Each pole of a circuit breaker is lifted by a pair of links, and a pin joins them at either end: below to a crank, above to an eye. At both joints a 20 mm wide tongue lies between two links 8 mm thick, with 0.2 mm of space on each side of the tongue, and all the holes are 16 mm. The contact spring loads a joint with up to 3.3 kN, and the parts swing by up to 66 degrees against each other, 10,000 times and with little grease. The pins are fitted last, inside the case, and must come out for service. Six per breaker make 3600 a year.

Wear decides this pin rather than strength. In double shear 3.3 kN gives 8 MPa, and bending between tongue and links about 38 MPa; the links press on it with 13 MPa while they swing. So it is 42CrMo4, hardened to about 50 HRC and ground to 15.94 mm, which leaves 0.06 mm of running play in the holes.

It is straight, without a head, so it can be pushed in from either side in a cramped case. A groove 12 mm across and 1.35 mm wide near each end takes an E-clip. The grooves start 18.4 mm from the middle, 0.2 mm outside the links, so they weaken no loaded section. Overall length is 44.8 mm. With no shoulder in the way, the pins can be ground centreless, which suits 3600 a year.

The model, in CadQuery:

```python
"""Toggle pin."""

import cadquery as cq

RUN = 0.06
LEVER_T = 20
TOGGLE_T = 8
PIN_D = 16

TOGGLE_CLIP_X = LEVER_T / 2 + TOGGLE_T + 0.4

d, x = PIN_D - RUN, TOGGLE_CLIP_X

# A clip groove near each end
groove = cq.Workplane("XY").workplane(offset=x).circle(d / 2 + 1).circle(12 / 2).extrude(1.35)

pin = (
    cq.Workplane("XY")
    .cylinder(2 * (x + 4), d / 2)
    .faces("|Z")
    .edges()
    .chamfer(0.5)
    .cut(groove)
    .cut(groove.mirror("XY"))
)

result = pin
```
